A protective glass lies in the drawer of a laser welding head, and this lid keeps it there. The glass must touch nothing while the drawer slides. Datum: beam axis, x along the slide.

The drawer's tray is 8.8 mm thick and slides in a way 84 mm wide and 12 high, from x −66 to 58. The glass, 94 × 76 × 3, lies on a 1.5 mm gasket in a pocket 4.2 mm deep, so it stands 0.3 mm proud until pressed down. Four M3 × 8 screws come through the tray at (±51, ±30) and reach 2.7 mm beyond it. The beam needs 88 × 70 mm.

The air is warm and carries fume. We need 100 a year, plus spares.

Tray and way leave 3.2 mm of height, so the lid is 3 mm sheet and still slides. It takes the M3 threads itself: the screws engage by more than five turns in steel, and the screws end just below its surface. In soft aluminium so short a thread would wear as the glass is changed.

The outline is 123.5 × 83 mm, 0.5 mm inside the way at the front and both sides, so the tray alone guides the drawer sideways.

Its opening is 88 × 70 mm, the beam's own size. That leaves a 3 mm border over the glass on all sides, which presses it down by 0.3 mm and squeezes the gasket by a fifth. The lid, not the glass, then faces the way.

It is laser-cut from DC01, tapped, and zinc-plated against the fume.

CAD program (CadQuery, mm):

```python
"""Drawer lid."""

import cadquery as cq

OUTLET_BOX = (132, 112, 42)
APERTURE = (88, 70)
DRAWER_L = 116
DRAWER_W = 84
DRAWER_LID_T = 3
DRAWER_SCREWS = (102, 60)


def oblong(w, h, t, radius, x=0):
    """A plate on the XY plane with rounded corners."""
    return cq.Workplane("XY").center(x, 0).rect(w, h).extrude(t).edges("|Z").fillet(radius)


def drawer_outline(play=0, past=0):
    front, rear = DRAWER_L / 2 - play, -OUTLET_BOX[0] / 2 - past
    return oblong(front - rear, DRAWER_W - 2 * play, DRAWER_LID_T, 9, (front + rear) / 2)


def beam_way(size=APERTURE):
    return oblong(*size, DRAWER_LID_T, 9)


result = (
    drawer_outline(0.5)
    .cut(beam_way())
    .copyWorkplane(cq.Workplane("XY", origin=(0, 0, DRAWER_LID_T)))
    .rarray(*DRAWER_SCREWS, 2, 2)
    .hole(3)
)
```
